A piezo actuator pushes a table 0.06 mm forward, 100 million times. Between them we need a piece that passes on the thrust, 600 N at worst, but no bending: the actuator's core is brittle ceramic, 6.5 mm square, and must stay in compression all over.

It sits on the actuator's front face, Ø10, which has an axial hole Ø3, 2.3 deep with a small countersink. It presses on a hardened, flat steel pad, Ø6, that stands 1 mm in front of that face. The two faces may be out of parallel by 8 mrad. The contact should give way as little as possible, because the whole stage is judged by its stiffness. Dry room, no grease. 300 a year.

A crowned button meets a flat pad at one spot, whatever the tilt. The crown's radius is a compromise. A large one is stiffer, but tilt moves its contact further off the axis. The ceramic goes into tension at one edge when the load is 6.5 / 6 = 1.1 mm off centre towards a side, and at one corner when it is 6.5 / (6 × √2) = 0.77 mm off along a diagonal. I allow half of the first, 0.54 mm, which keeps all of it in compression whichever way the faces tilt. With a 60 mm radius, 8 mrad moves the contact 60 × 0.008 = 0.48 mm.

At 600 N the contact circle is about 0.63 mm in radius and the peak pressure 1.5 × 600 / (π × 0.63²) = 720 MPa. Hardened 420 stainless takes that, so the piece is turned, hardened, then ground on crown, rim, shoulder and stem.

The button is Ø6 and 1 mm thick, like the gap it fills. Its stem, Ø2.96 × 2 mm, centres it in the head with 0.04 mm of play for the adhesive; the shoulder carries the thrust.

The part in build123d (millimetres):

```python
"""Tip."""

from build123d import *

FIT = 0.04  # play of a round piece in its seat
LEAD_IN = 0.3
BUTTON_D = 6
TIP_T = 1
TIP_R = 60
STEM_D = 3
STEM_L = 2
LOW = (Align.CENTER, Align.CENTER, Align.MIN)
HIGH = (Align.CENTER, Align.CENTER, Align.MAX)
thickness = TIP_T
crown = TIP_R

with BuildPart() as piece:
    Cylinder(BUTTON_D / 2, thickness, align=LOW)
    if crown:
        with Locations((0, 0, thickness - crown)):
            Sphere(crown, mode=Mode.INTERSECT)
    Cylinder((STEM_D - FIT) / 2, STEM_L, align=HIGH)
    chamfer(piece.edges().sort_by(Axis.Z)[0], LEAD_IN)

result = piece.part
```
